This part closes a gear head in which five spur gears stand in a row. From the joint face and the input axis, with y toward the output: 10 × 3 mm ball bearings sit at y = 0 and 44 and push sideways with up to 145 N in normal work; 3 mm idler pins at y = 10.5, 22 and 33.5 each bring about 200 N and reach 5.8 mm beyond the joint face. The output's 6 mm nose passes through at y = 44 inside a 7.5 mm coil spring, and a sleeve with a 9 mm rim must stop on the front face. A 2 mm steel inset (radius 6.9 mm round y = 0.5, 5.9 mm round y = 32.5) covers the input bearing and the pins; its four M2 screws stand at y = 5.3, 4 mm to either side, and at y = 26.5, 3.3 mm to either side. The housing behind is 25.5 mm wide from y = -15.5 to 27, then tapers to a tip of 5.8 mm radius; it has four M2 threads for this part, at y = -7.5 and 24, 9.75 mm to either side. A wall may stand 6.5 mm beyond the output axis. Accessories need three M3 holes, at y = -9 in the middle and at y = 9, 10 mm to either side. Indoor use, 200 a year.

The bearings and pins have to line up with the housing, so all their holes are bored from the joint face in one set-up. Milled 6061, 8 mm thick, allows that and follows the housing's outline. At 200 a year a casting would need the same boring.

Each bearing seat is 10.01 mm wide and 3 mm deep. At the tip that leaves 5.8 - 5.0 = 0.8 mm of outer wall. The pin holes are 3.03 mm, so the pins act as dowels while the plate can still be drawn off. A pin presses with about 200 / (3 × 5.8) = 11 MPa, which aluminium bears easily.

The output hole is 8.5 mm: it clears the 7.5 mm spring and is still smaller than the 9 mm rim that stops on it. The inset lies flush with the front, in a 2 mm recess that leaves it 0.1 mm of play all round. Four M2 screws with sunk heads hold the plate. Long screws in the accessory holes jack it off.

The part in build123d (millimetres):

```python
"""Front plate. The origin is where the input axis meets the front face; x runs toward the output (the brief's y), and z to the joint face at z = 8."""

import math
from build123d import *

CLEAR = {2: 2.4, 2.5: 2.9}  # clearance holes
COUNTERBORE_D = 4.2  # for M2 socket screws
SLIP = 0.03
LEAD_IN = 0.3
BEARING_D = 10
BEARING_W = 3
SEAT_D = BEARING_D + 0.01  # H7: the outer rings slide in head and plate
SEAT_RELIEF_D = 9
HEAD_MODULE = 0.5
END_TEETH = 18
IDLER_TEETH = 24
MIDDLE_TEETH = 22
END_CENTRES, IDLER_CENTRES = HEAD_MODULE * (END_TEETH + IDLER_TEETH) / 2, HEAD_MODULE * (IDLER_TEETH + MIDDLE_TEETH) / 2
IDLERS_Y = [END_CENTRES + k * IDLER_CENTRES for k in range(3)]
OFFSET = IDLERS_Y[-1] + END_CENTRES
PIN_D = 3
HEAD_R, HEAD_BACK, HEAD_EDGE_R = 12.75, 15.5, 1
KNEE_Y, KNEE_R, TIP_R = 27, 6, 5.8
PLATE_T = 8
PLATE_SCREWS = [(y, side * 9.75) for y in (-7.5, 24) for side in (1, -1)]  # M2
PLATE_SCREW_SUNK = 2.2
ACCESSORY_HOLES = [(-9, 0), (9, 10), (9, -10)]  # M3; long screws in them jack the plate off
OUTPUT_HOLE_D = 8.5  # clears the sleeve's spring, 0.2 over its size and lying against the nose
INSET_ENDS = [(0.5, 7), (32.5, 6)]  # centre and radius
INSET_T = 2
INSET_SCREWS = [(y, side * z) for y, z in ((5.3, 4), (26.5, 3.3)) for side in (1, -1)]  # M2
FRONT_FACE = Plane((0, 0, 0), x_dir=(1, 0, 0), z_dir=(0, 0, -1))


def half_section(outside, inside=None):
    """The sketch that a turned piece is revolved from. Both outlines are (diameter, z) from front to rear; a corner may carry ("chamfer", size) or ("fillet", size)."""
    corners = [*outside, *reversed(inside or [(0, outside[0][1]), (0, outside[-1][1])])]
    with BuildSketch() as section:
        with BuildLine():
            Polyline(*[(d / 2, z) for d, z, *_ in corners], close=True)
        make_face()
        for d, z, (kind, size) in [corner for corner in corners if len(corner) == 3]:
            vertex = section.vertices().sort_by_distance((d / 2, z))[0]
            chamfer(vertex, size) if kind == "chamfer" else fillet(vertex, size)
    return Plane.XZ * section.sketch


def bored(plane, d, depth, mouth=0, point=False):
    """The half section of a hole that goes along the plane's z, with a lead-in at its mouth and a drill's point at its end."""
    wall = [(d + 2 * mouth, 0), (d, mouth)] if mouth else [(d, 0)]
    return plane * half_section([*wall, (d, depth)], [(0, 0), (0, depth + 0.3 * d * point)])


def into(at, direction):
    """The plane and the axis of a hole."""
    return Plane(at, z_dir=direction), Axis(at, direction)


def lobe_outline():
    """The section of front plate and gear lobe: parallel as far as the knee, then tangent to the tip's radius."""
    angle = math.atan2(HEAD_R, KNEE_Y - OFFSET) - math.acos(TIP_R / math.hypot(HEAD_R, KNEE_Y - OFFSET))
    x, y = OFFSET + TIP_R * math.cos(angle), TIP_R * math.sin(angle)
    with BuildSketch() as sketch:
        with BuildLine():
            Polyline((x, y), (KNEE_Y, HEAD_R), (-HEAD_BACK, HEAD_R), (-HEAD_BACK, -HEAD_R), (KNEE_Y, -HEAD_R), (x, -y))
            ThreePointArc((x, -y), (OFFSET + TIP_R, 0), (x, y))
        make_face()
        fillet(sketch.vertices().group_by(Axis.X)[1], KNEE_R)
        fillet(sketch.vertices().group_by(Axis.X)[0], HEAD_EDGE_R)
    return sketch.sketch


def inset_outline(play=0):
    (x0, r0), (x1, r1) = [(x, r - play) for x, r in INSET_ENDS]
    angle = math.acos((r0 - r1) / (x1 - x0))
    wide, narrow = ([(x + r * math.cos(angle), side * r * math.sin(angle)) for side in (1, -1)] for x, r in ((x0, r0), (x1, r1)))
    with BuildSketch() as sketch:
        with BuildLine():
            ThreePointArc(wide[0], (x0 - r0, 0), wide[1])
            Line(wide[1], narrow[1])
            ThreePointArc(narrow[1], (x1 + r1, 0), narrow[0])
            Line(narrow[0], wide[0])
        make_face()
    return sketch.sketch


with BuildPart() as plate:
    extrude(lobe_outline(), PLATE_T)
    extrude(inset_outline(), INSET_T, mode=Mode.SUBTRACT)
    holes = [(y, 0, SEAT_D, BEARING_W, 0.2) for y in (0, OFFSET)]
    holes += [(0, 0, SEAT_RELIEF_D, PLATE_T, 0), (OFFSET, 0, OUTPUT_HOLE_D, PLATE_T, 0)]
    holes += [(y, 0, PIN_D + SLIP, PLATE_T, LEAD_IN) for y in IDLERS_Y]
    holes += [(*at, 2, PLATE_T, 0) for at in INSET_SCREWS] + [(*at, 3, PLATE_T, 0) for at in ACCESSORY_HOLES]
    for x, y, *sizes in holes:
        plane, axis = into((x, y, PLATE_T), (0, 0, -1))
        revolve(bored(plane, *sizes), axis, mode=Mode.SUBTRACT)
    with Locations(FRONT_FACE), Locations(*PLATE_SCREWS):
        CounterBoreHole(CLEAR[2] / 2, COUNTERBORE_D / 2, PLATE_SCREW_SUNK)

result = plate.part
```
